- A bucket seat behind the driver figure of a toy car. The top of its back shows from behind.
- Measure from the foot of the cockpit's rear wall, on the centre line: x sideways, y forward, z up from the cockpit floor.
- Cockpit walls: x ±19.3 at y 0, and ±20 at y 8.7.
- Floor slots: two, 2.2 wide, centred on x ±11, from y 1.9 to 17.4, open below.
- Helmet: a ball of 39.2 diameter, its centre at y 25.2, z 31.4. It must not touch the seat.
- Driver's torso: an upright oval, 20.6 wide, whose back comes to about y 16.5 just above the floor. It must not touch the seat either.
- Engine cover behind the seat: its crest, 31 wide, stands at y -9.8, z 26.8, and hides what lies lower from a level view.
- The driver is fixed to the floor, so the seat carries no working load. It must stay put when the car falls 0.85 m.
- The surface should match the metallic body.
- Yearly need: 100,000.

With no working load, looks and a firm footing decide the shape. It is one ABS moulding, metallised.

The bucket is 37.2 mm wide and 35.8 high, which leaves about 0.7 mm or more at each side wall. It widens toward the front by 0.6° a side, so the core draws straight out forward. The front edge leans back from y 16.2 near the floor to y 3.8 at the top. That keeps the rim about 0.6 mm from the helmet at the closest point. At the foot the driver's torso is nearer still, at 0.3 mm or less.

The rim is 2.3 mm thick. Seen from behind, the back is sunk 0.5 mm within a bead and carries seven upright flutes, another 0.5 mm deep, so that a plain panel reads as upholstery. The back is thus 2 mm thick over the bead, 1.5 mm in the sunk field and 1 mm under the flutes.

The outer four flutes end at z 23.5, which is 3.3 mm below the crest of the engine cover, so they show only from above. The middle three run up to z 31, so that their top 4.2 mm shows over the crest from straight behind too.

Two keels, 2 mm wide and 2.2 deep, drop into the floor slots. They set the seat's place sideways and give the glue side faces to hold in a fall. Fore and aft, the slots leave 0.2 mm behind the keels but 1.2 mm before them, enough for the seat to reach helmet and torso. So push the seat back until the keels meet the rear ends of the slots, and hold it there while the glue sets; that needs no jig. Keep the keels bare when the seat is metallised, and the sides of the slots when the body is, or the glue holds only to the coat.

CAD program (build123d, mm):

```python
"""Seat. The axes point as in the brief, but the brief's datum lies at (0, -39.7, 49) here."""

import math
from build123d import *

DRAFT, RIB_DRAFT = 1.5, 0.6  # degrees
COCKPIT_FLOOR = 49
SEAT_OUTLINE = [(18.6, COCKPIT_FLOOR), (18.6, 70), (16, 75), (10.6, 77.3), (9.2, 83), (5, 84.8)]
SEAT_BACK_Y, SEAT_EDGE, SEAT_RIM = -39.2, [(-23.5, 55), (-35.9, 84.8)], 2.3
SEAT_BEAD, SEAT_DISH = 2.7, 0.5  # the back is sunk within a bead
SEAT_RIBS, SEAT_RIB_PITCH, SEAT_KEEL = 7, 4, (11, 2, 2.2)  # keel: x, width, depth
SEAT_FLUTE_Z = (52.5, 72.5, 80)  # foot, top, and top of the middle three, which show over the engine cover


def slope(degrees):
    return math.tan(math.radians(degrees))


def both_sides(half):
    """The whole of a symmetric outline. A point on the middle line stands once."""
    return [(-x, y) for x, y in reversed(half) if x] + list(half)


def rectangle(x0, x1, y0, y1):
    return [(x0, y0), (x1, y0), (x1, y1), (x0, y1)]


def inset(points, by):
    """A polygon with its sides moved inward: by one distance, or by one for each side."""
    sides = list(zip(points, points[1:] + points[:1]))
    turn = math.copysign(1, sum(a[0] * b[1] - b[0] * a[1] for a, b in sides))
    normals = [(turn * (a[1] - b[1]) / math.dist(a, b), turn * (b[0] - a[0]) / math.dist(a, b)) for a, b in sides]
    by = by if isinstance(by, list) else [by] * len(points)
    moved = []
    for k, (x, y) in enumerate(points):
        (ax, ay), (bx, by_), a, b = normals[k - 1], normals[k], by[k - 1], by[k]
        det = ax * by_ - ay * bx
        moved.append((x + (a * by_ - b * ay) / det, y + (ax * b - bx * a) / det) if abs(det) > 1e-6 else (x + a * ax, y + a * ay))
    return moved


def contour(points, blend=0.0, smooth=()):
    """A closed wire through points in space. It curves through those listed in smooth; the other corners are blended."""
    points = [Vector(p) for p in points]
    corners = [k for k in range(len(points)) if k not in smooth]
    runs = [(points + points)[a:b + 1] for a, b in zip(corners, corners[1:] + [corners[0] + len(points)])]
    sides = [Edge.make_line(*run) if len(run) == 2 else Edge.make_spline(run) for run in runs]
    if not blend:
        return Wire(sides)
    sides = [side.trim(cut := min(blend / side.length, 0.4), 1 - cut) for side in sides]
    bends = [Edge.make_bezier(a @ 1, run[-1], b @ 0) for a, b, run in zip(sides, sides[1:] + sides[:1], runs)]
    return Wire([edge for pair in zip(sides, bends) for edge in pair])


def prism(plan, z0, z1, draft=DRAFT, blend=0.0, wall=0.0, past=0.0):
    """The plan at z0, drawn up or down to z1 and narrowing by the draft. wall moves its sides in, past starts it before z0."""
    bowed = [k for k, (x, _) in enumerate(plan) if x == 0]
    ends = [(z0 - math.copysign(past, z1 - z0), wall - past * slope(draft)), (z1, wall + abs(z1 - z0) * slope(draft))]
    return Solid.make_loft([contour([(x, y, z) for x, y in inset(plan, by)], blend, bowed) for z, by in ends], ruled=True)


def slab(profile, x0, x1, blend=0.0):
    """A side profile (y, z) drawn across the car."""
    return Solid.extrude(Face(contour([(x0, y, z) for y, z in profile], blend)), (x1 - x0, 0, 0))


def pair(*shapes):
    """Shapes of the right side, and their mirror images."""
    return [*shapes, *(shape.mirror(Plane.YZ) for shape in shapes)]


def forward(shape):
    """Turns a shape drawn along z to lie along y."""
    return shape.rotate(Axis.X, -90)


def spaced(count, pitch):
    return [(k - (count - 1) / 2) * pitch for k in range(count)]


def seat_body(wall, back):
    """The seat's bucket along y, widening toward the front."""
    front = SEAT_EDGE[0][0] + 2
    outline = both_sides(SEAT_OUTLINE)
    return Solid.make_loft([contour([(x, y, z) for x, z in inset(outline, wall + (front - 2 - y) * slope(RIB_DRAFT))], 2.4 - wall / 2)
                            for y in (back, front)], ruled=True)


def before_seat(shift=0.0):
    """All that lies before the seat's slanted front edge."""
    (y0, z0), (y1, z1) = SEAT_EDGE
    lean = (y1 - y0) / (z1 - z0)
    return slab([(y0 + shift, z0), (y0 + shift, 0), (30, 0), (30, z1 + 30), (y1 + shift + 4 * lean, z1 + 30), (y1 + shift + 4 * lean, z1 + 4)],
                -60, 60)


keel_x, keel_w, keel_h = SEAT_KEEL
with BuildPart() as seat:
    add(seat_body(0, SEAT_BACK_Y))
    fillet(seat.faces().sort_by(Axis.Y)[0].edges(), 1.5)
    keel = rectangle(keel_x - keel_w / 2, keel_x + keel_w / 2, -COCKPIT_FLOOR - 1, keel_h - COCKPIT_FLOOR)
    add(pair(forward(prism(keel, SEAT_EDGE[0][0] + 2, SEAT_BACK_Y + 1.6, RIB_DRAFT))))
    add(before_seat(), mode=Mode.SUBTRACT)
    add(seat_body(SEAT_RIM, SEAT_BACK_Y + SEAT_DISH + 1.5), mode=Mode.SUBTRACT)
    field = [(x, -z) for x, z in inset(both_sides(SEAT_OUTLINE), SEAT_BEAD)]
    add(forward(prism(field, SEAT_BACK_Y + SEAT_DISH, SEAT_BACK_Y - 0.1, -30, 1.2)), mode=Mode.SUBTRACT)
    foot, low, high = SEAT_FLUTE_Z
    for x in spaced(SEAT_RIBS, SEAT_RIB_PITCH):
        top = high if abs(x) <= SEAT_RIB_PITCH else low
        with Locations((x, SEAT_BACK_Y + SEAT_DISH, (foot + top) / 2)):
            Box(1, 1, top - foot, mode=Mode.SUBTRACT)  # flutes in the back

result = seat.part
```
